- The visible top and sides of a housing round the front of a warm vacuum chamber, just behind its door.
- Datum: the door's seal plane, and the deck on which the housing stands.
- A 6 mm front plate, its face 1 mm behind the seal plane, and a 2 mm rear frame, its back 50 mm behind, are joined to the inside of this part. Both are cut to suit it.
- The hood that follows is 380 mm wide, with its top 371 mm above the deck. Its upper corners have an outside radius of 25 mm. The outer faces should run on flush.
- The deck closes the underside.
- The chamber inside is at up to 80 °C and has its own supports. This part bears only itself, the rear frame and knocks.
- Indoors, wiped clean, in view on a white machine. 30 a year.

What shows is one band over the top and down both sides, so I bend it from a single strip, with no joint on any visible face. The strip is 49 mm wide and about 1,097 mm long before bending. It fills the depth from the front plate's face to the back of the rear frame.

Outside it measures 380 mm across and 371 mm high, which brings it flush with the hood's top and sides. The bottom stays open, since the deck closes it and a fourth side would only add a seam.

DC01 is a soft sheet steel that bends, welds and takes paint well. At 2 mm thick it bends round an inside radius of 23 mm, which gives the two upper corners the hood's outside radius of 25 mm. Folded tight, to 4 mm outside, they would stand 8.7 mm proud of the hood, measured across the corner. I ask the designer of the two plates inside to round their upper corners to 23 mm, to match. The plates inside hold the band square once they are welded in, so it needs no flanges of its own. It is coated together with them, after welding.

The model, in build123d:

```python
"""Collar rim. y = 0 is the door's seal plane, with y running to the rear; z = 0 lies 187 mm above the deck."""

import math
from build123d import *

DECK_Z = 785
DECK_T = 2
BOX_Z = 972
BOX_W = 380
BOX_H = 368
COLLAR_Y = 50
HOOD_R = 25  # outside radius of the hood's upper corners, which the rim runs on into
NOSE = 1
BASE_Z = DECK_Z - BOX_Z
PX = (1, 0, 0)
PY = (0, 1, 0)
PZ = (0, 0, 1)
ADD = Mode.ADD


def profile(plane, *outlines):
    """A sketch of closed outlines; a corner (u, v, radius) is rounded."""
    with BuildSketch(plane) as sketch:
        for corners in outlines:
            turn = sum(a[0] * b[1] - b[0] * a[1] for a, b in zip(corners, [*corners[1:], corners[0]]))
            Polygon(*[c[:2] for c in (corners if turn > 0 else corners[::-1])], align=None)
        round_corners = [c for corners in outlines for c in corners if len(c) > 2 and c[2]]
        for radius in sorted({c[2] for c in round_corners}):
            fillet([v for v in sketch.vertices() if any(c[2] == radius and math.hypot(v.X - c[0], v.Y - c[1]) < 1e-4 for c in round_corners)], radius)
    return sketch.sketch


def prism(axis, ends, *outlines, mode=ADD):
    """Outlines extruded along X (drawn in y, z), Y (x, z) or Z (x, y) from one end to the other."""
    start = min(ends)
    plane, way = {"X": (Plane.YZ.offset(start), PX), "Y": (Plane.XZ.offset(-start), PY), "Z": (Plane.XY.offset(start), PZ)}[axis]
    extrude(profile(plane, *outlines), max(ends) - start, dir=way, mode=mode)


def collar_outline(inset, radius):
    w, top = BOX_W / 2 - inset, BOX_H / 2 - inset
    return [(w, BASE_Z), (w, top, radius), (-w, top, radius), (-w, BASE_Z)]


with BuildPart() as rim:
    prism("Y", (NOSE, COLLAR_Y), collar_outline(0, HOOD_R) + collar_outline(DECK_T, HOOD_R - DECK_T)[::-1])

result = rim.part
```
